Needed: 12 a year, for an underwater vehicle that must let go of a drop weight or a float on command. This part guides the stem that holds the load and the pin that locks it.

- Stem: stainless, 16 mm, with a groove all round that leaves a 7 mm neck, 6.5 mm long. The groove's middle lies 13.2 mm from the stem's end, which has a 1.5 mm chamfer. It enters from below, 30 mm deep, turned to any angle.
- Pin: bronze, 5 mm, moved 20 mm by an actuator that pulls 300 N. Locked, its tip stands 11 mm past the stem's axis, and the actuator's 10 mm rod ends 18 mm short of that axis. The actuator's nose has an M16 × 1.5 thread, 32 mm long, and lies square to the stem.
- Load: 245 N pulling the stem out, half of it from a 28 mm spring round the stem, which pushes on this part's underside.
- Mounting plate: four M5 threads, 14 mm behind and 34 mm ahead of the stem's axis, 23 mm to each side. Ahead is towards the actuator. For the weight, the plate lies under this part; for the float, this part stands upside down, with its closed end on the plate.
- Sea water and silt for days, no grease. The pin must not stick.

The pin must slide after days in sea water without grease. Acetal does that and can't corrode onto bronze or stainless steel. At this number the block, 78 × 62 × 35 mm, is milled and drilled from solid.

The pin doesn't go through the stem but passes beside its neck, 6.3 mm off the stem's axis. It therefore locks at any angle of the stem, and nobody has to line up a hole. The stem's bore is 16.2 mm and blind: pushed against its floor, the stem has its groove on the pin's line. A 4 mm hole through the floor lets water out. Under the float's block the plate covers this hole, which alone would leave water just the 0.1 mm gap round the stem: π × 16.1 × 0.1 = 5 mm². So a groove 3 mm wide and 2 mm deep runs across the outside of the closed end, from the hole to the edge away from the actuator, and adds 6 mm². At that width its cutter starts inside the hole.

One cross line holds the M16 thread for the actuator and a 5.2 mm bore for the pin, so the two stay aligned. The pin's bore continues past the stem and supports the tip as well. About 6 mm of support there carries half the load: 123 / (5 × 5.9) = 4 MPa, little for acetal.

The model, in build123d:

```python
"""Latch block."""

from typing import NamedTuple
from build123d import *

LATCH_H = 35
LATCH_NOSE = 54
STEM_D = 16
STEM_NECK = 7
PIN_D = 5
CLEARANCE = {3: 3.4, 4: 4.5, 5: 5.5, 6: 6.6, 8: 9, 10: 11}
SUNK_HEAD = 2.24  # ISO 10642, times the thread
LOW = (Align.CENTER, Align.CENTER, Align.MIN)


def fore(x, y=0, z=0):
    return Location(Plane((x, y, z), (0, 1, 0), (1, 0, 0)))


def up(z):
    return Pos(0, 0, z)


OVER = Rot(180, 0, 0)


class Bore(NamedTuple):
    """A drilled hole that runs along -z of its place."""

    at: Location
    d: float
    depth: float
    tap: float = 0
    tap_depth: float = 0
    sink: float = 0
    ream: bool = False


def plain(places, d, depth, ream=False):
    return [Bore(at, d, depth, ream=ream) for at in places]


def clear(seats, size, grip, sunk=False):
    return [Bore(at, CLEARANCE[size], grip + 2, sink=SUNK_HEAD * size * sunk) for at in seats]


def face_of(points):
    return Face(Wire.make_polygon(points))


def chamfered(profile):
    """(diameter, z, chamfer) corners as (radius, z) points."""
    corners, points = [Vector(p[0] / 2, p[1]) for p in profile], []
    for k, (corner, given) in enumerate(zip(corners, profile)):
        sides = (corners[k - 1], corners[(k + 1) % len(corners)])
        points += [corner + (side - corner).normalized() * given[2] for side in sides] if len(given) > 2 else [corner]
    return [(p.X, p.Y) for p in points]


def half_section(profile):
    return face_of([(r, 0, z) for r, z in chamfered(profile)])


def drill(holes, curved=False):
    """Takes the holes out of the piece that is being built; a doubly curved wall takes them as spline faces."""
    cutters = []
    for h in holes:
        mouth, lead = h.tap or h.d, max(2, h.d / 4)
        profile = [(0, lead), (h.sink + 2, lead), (h.sink + 2, 1), (mouth, (mouth - h.sink) / 2)] if h.sink else [(0, lead), (mouth, lead)]
        profile += [(h.tap, -h.tap_depth), (h.d, -h.tap_depth)] * bool(h.tap)
        profile += [(h.d, -h.depth), (0, -h.depth - 0.3 * h.d)]
        cutters.append(h.at * Rot(0, 0, 40) * Solid.revolve(half_section(profile), 360, Axis.Z))
    add([c.transform_geometry(Matrix()) for c in cutters] if curved else cutters, mode=Mode.SUBTRACT)


PIN_LINE = fore(0, (STEM_NECK + PIN_D) / 2 + 0.3, LATCH_H / 2)  # the pin passes beside the stem's neck, so it latches however the stem is turned
LATCH_SCREWS = [Pos(x, y, LATCH_H) for x, y in ((-14, 23), (34, -23), (-14, -23), (34, 23))]
LATCH_BACK = 24
LATCH_W = 62
ROD_END = 18
RAM_NOSE = 32
STEM_IN = 30
WATER_GROOVE = (3, 2)  # width and depth; it drains the floor's hole where the float's plate covers it
LATCH_HOLES = (
    clear(LATCH_SCREWS, 5, LATCH_H)
    + plain([OVER], STEM_D + 0.2, STEM_IN - 0.2)  # pushed against its floor, the stem has its groove on the pin's line
    + plain([up(LATCH_H)], 4, 6)
    + [Bore(PIN_LINE * up(LATCH_NOSE), 14.5, LATCH_NOSE - ROD_END + 2, 16, RAM_NOSE + 2.5)]
    + plain([PIN_LINE * up(-LATCH_BACK) * OVER], PIN_D + 0.2, LATCH_BACK + ROD_END)
)

with BuildPart() as block:
    with Locations(((LATCH_NOSE - LATCH_BACK) / 2, 0, 0)):
        Box(LATCH_NOSE + LATCH_BACK, LATCH_W, LATCH_H, align=LOW)
    drill(LATCH_HOLES)
    with Locations(up(LATCH_H)):
        Box(LATCH_BACK + 1, WATER_GROOVE[0], 2 * WATER_GROOVE[1], align=(Align.MAX, Align.CENTER, Align.CENTER), mode=Mode.SUBTRACT)

result = block.part
```
